Design the housing that holds a running wheel's axle on a robot's support plate. Measure along the axle from the plate's inner face, inward positive.

- Plate: 5 or 10 mm thick, with a bored seat of 42.1 mm and four M5 clearance holes on a 54 mm circle. Screws come from outside and need threads.
- Two sealed bearings, 17 x 35 x 10, at 0 to 10 and 22 to 32, with a 12 mm spacer between their inner rings. They arrive on the axle from the outside and must be held both ways by their outer rings.
- The axle has a 21 mm collar inward of the bearings.
- The wheel is a cup, 92 mm inside, open toward the plate from 10 and closed at 44.
- Loads: up to 200 N of weight at 30, and 500 N of belt pull 28 outside the plate's inner face.
- Sand and damp. 1800 a year.

The belt pull lies far outside the bearings: about the inner one it loads the outer with 500 x 55 / 22 = 1250 N. Both seats must therefore be in line and square to the plate. I turn the part from 6061 bar, with pilot, flange face and bearing bore in one chucking.

A 42 mm pilot, 5 mm long, centres it in either plate without standing proud of the thinner one. The 66 x 10 mm flange has four tapped M5 holes, so no nuts are needed inside the wheel.

The barrel is 42 mm outside and 35 mm long. It reaches into the wheel's cup and ends 9 mm short of its web, which puts the inner bearing almost under the wheel load. A 3 mm shoulder with a 30 mm throat stops the inner bearing and clears the axle's collar. A circlip groove inside the pilot holds the outer one. The wall is 3.5 mm, and 2.5 mm at the groove.

CAD program (FreeCAD, mm):

```python
"""Bearing sleeve. Z = 0 is the plate's inner face, and Z counts outward, so that the brief's inward sizes are negative here."""

import math
import FreeCAD as App
import Part
from FreeCAD import Vector

BEARING_6003 = (17, 22.8, 35, 10)
SLEEVE_D, SLEEVE_L, SLEEVE_SHOULDER, SLEEVE_THROAT = 42, 35, 3, 30
SLEEVE_FLANGE_D = 66
SLEEVE_FLANGE_T = 10
SLEEVE_PCD = 54
SLEEVE_PILOT = 5
SPACER_L = 12
BEARING_IN = SLEEVE_SHOULDER - SLEEVE_L
BEARING_OUT = BEARING_IN + 2 * BEARING_6003[3] + SPACER_L
BORE_CLIP_35 = (37, 3.4, 1.5)
CLIP_PLAY = 0.1
LEAD_IN = 0.5


def polar(radius, angle, centre=(0, 0)):
    return centre[0] + radius * math.cos(math.radians(angle)), centre[1] + radius * math.sin(math.radians(angle))


def bolt_circle(pcd, centre=(0, 0)):
    return [polar(pcd / 2, 45 + 90 * k, centre) for k in range(4)]


def turned(*profile):
    """Half section (radius, z) of a round piece; a third number chamfers that corner."""
    corners = [Vector(p[0], 0, p[1]) for p in profile]
    points = []
    for i, p in enumerate(profile):
        corner = corners[i]
        if len(p) == 3:
            for neighbour in (corners[i - 1], corners[(i + 1) % len(corners)]):
                points.append(corner + (neighbour - corner).normalize() * p[2])
        else:
            points.append(corner)
    return Part.Face(Part.makePolygon(points + points[:1]))


seat, (groove, _, clip) = BEARING_6003[2] / 2, BORE_CLIP_35
clip_end = BEARING_OUT + clip + CLIP_PLAY
half = turned((SLEEVE_THROAT / 2, -SLEEVE_L), (SLEEVE_D / 2, -SLEEVE_L, LEAD_IN), (SLEEVE_D / 2, -SLEEVE_FLANGE_T),
              (SLEEVE_FLANGE_D / 2, -SLEEVE_FLANGE_T, LEAD_IN), (SLEEVE_FLANGE_D / 2, 0, LEAD_IN), (SLEEVE_D / 2, 0), (SLEEVE_D / 2, SLEEVE_PILOT, LEAD_IN),
              (seat, SLEEVE_PILOT, LEAD_IN), (seat, clip_end), (groove / 2, clip_end), (groove / 2, BEARING_OUT), (seat, BEARING_OUT),
              (seat, BEARING_IN), (SLEEVE_THROAT / 2, BEARING_IN))
sleeve = half.revolve(Vector(0, 0, 0), Vector(0, 0, 1), 360)
for x, y in bolt_circle(SLEEVE_PCD):
    sleeve = sleeve.cut(Part.makeCylinder(5 / 2, SLEEVE_FLANGE_T + 2, Vector(x, y, -SLEEVE_FLANGE_T - 1)))

result = sleeve
Part.show(result)
```
